- Deck of a record player; carries everything. Datum: centre of underside, X rearward, Y left, mm.
- Bearing sleeve at (0, 52): 14 diameter, brim on top, 32 long below it, last 15 threaded for a 7 high nut over a 2.5 washer.
- Arm pivot (85, −142): a 23 collar turns inside the deck; three 3.5 x 16 screws from above, 13.5 into the deck, radius 23, at 0, 120, 240°.
- Motor (48, 116): 42 can, ears 49.5 apart along 53°, their top 3.5 above datum, under 8 high rubber mounts with M3 screws from above. A 13.1 pulley passes upward.
- Screws from below, 13.5 into the deck: feet (−128, ±160), (128, 0); trays (82 and 152, −198 and −52), (18 and 78, 82 and 210).
- Trays reach X 164, Y −210 to 222; hide them.
- Nine 1.1 wires run from (104, −52) to (58, 82).
- At most 2.5 kg; 10,000 yearly; indoors.

The sleeve's nut finds thread only if the deck is between 14.5 and 22.5 mm thick, so I take standard 18 mm board. At 336 x 460 mm it covers the trays with 4 mm to spare at the rear and 8 mm at the left. In MDF that is about 2.1 kg; aluminium would be 7.4 kg. It is routed and lacquered gloss black, with 0.5 mm chamfers on the outer edges.

The motor's pocket is 11.5 mm deep, which is 3.5 mm plus the 8 mm mounts, and leaves 6.5 mm of board above. At 48 mm wide it gives the can 3 mm each side to move on its rubber, and its round ends suit a router cutter. The pulley gets a 16 mm hole and the arm's collar 25 mm, 1 mm clear all round.

Screw pilots are 2.5 mm and 14.2 mm deep: deeper than the screws reach, yet 3.8 mm short of breaking through the far face. A 6 x 5 mm groove takes the wires.

The model, in FreeCAD:

```python
"""Plinth."""

from math import atan2, cos, radians, sin

import FreeCAD as App
import Part
from FreeCAD import Vector

plinth_x, plinth_y, plinth_t, plinth_edge = 336, 460, 18, 0.5
spindle_at, pivot_at = (0, 52), (85, -142)  # 212 apart, for a 9 inch arm
feet_at = [(-128, -160), (-128, 160), (128, 0)]
sleeve_hole, arm_hole, pulley_hole, pocket_l, pocket_w, pocket_h = 14.1, 25, 16, 68, 48, 11.5
channel, channel_w, channel_h = [(104, -52), (58, 82)], 6, 5  # for the wires
pilot_d = 2.5
pilot_l = 14.2
m3_hole = 3.4
motor_at = (48, 116)
ear_pitch = 49.5
belt_angle = atan2(motor_at[1] - spindle_at[1], motor_at[0] - spindle_at[0])
flange_holes = 23
well_inset = 12
box_at, box_size = (117, -125), (94, 170)
cover_at, cover_size = (48, 146), (84, 152)


def rods(d, places, z0, z1):
    return [Part.makeCylinder(d / 2, z1 - z0, Vector(x, y, z0)) for x, y in places]


def slot(start, end, w, h):
    a, b = Vector(start[0], start[1], 0), Vector(end[0], end[1], 0)
    along = (b - a).normalize() * (w / 2)
    side = Vector(-along.y, along.x, 0)
    outline = [
        Part.LineSegment(a - side, b - side),
        Part.Arc(b - side, b + along, b + side),
        Part.LineSegment(b + side, a + side),
        Part.Arc(a + side, a - along, a - side),
    ]
    return Part.Face(Part.Wire([c.toShape() for c in outline])).extrude(Vector(0, 0, h))


def wells(size, at=(0, 0)):
    return [(at[0] + i * (size[0] / 2 - well_inset), at[1] + j * (size[1] / 2 - well_inset)) for i in (-1, 1) for j in (-1, 1)]


def along_belt(length):
    return [(motor_at[0] + i * length / 2 * cos(belt_angle), motor_at[1] + i * length / 2 * sin(belt_angle)) for i in (-1, 1)]


tray_screws = wells(box_size, box_at) + wells(cover_size, cover_at)
flange_screws = [(flange_holes * cos(radians(a)), flange_holes * sin(radians(a))) for a in (0, 120, 240)]
base_screws = [(pivot_at[0] + x, pivot_at[1] + y) for x, y in flange_screws]
# the motor's mounts lie along the belt's pull, which would tip it otherwise
motor_screws = along_belt(ear_pitch)

plinth = Part.makeBox(plinth_x, plinth_y, plinth_t, Vector(-plinth_x / 2, -plinth_y / 2, 0))
plinth = plinth.makeChamfer(plinth_edge, [e for e in plinth.Edges if e.BoundBox.ZLength < 0.01])
for d, places in ((sleeve_hole, [spindle_at]), (arm_hole, [pivot_at]), (pulley_hole, [motor_at]), (m3_hole, motor_screws)):
    plinth = plinth.cut(rods(d, places, 0, plinth_t))

pocket = slot(*along_belt(pocket_l - pocket_w), pocket_w, pocket_h)
plinth = plinth.cut(pocket)

wire_channel = slot(*channel, channel_w, channel_h)
plinth = plinth.cut(wire_channel)

plinth = plinth.cut(rods(pilot_d, feet_at + tray_screws, 0, pilot_l))
plinth = plinth.cut(rods(pilot_d, base_screws, plinth_t - pilot_l, plinth_t))

result = plinth
Part.show(result)
```
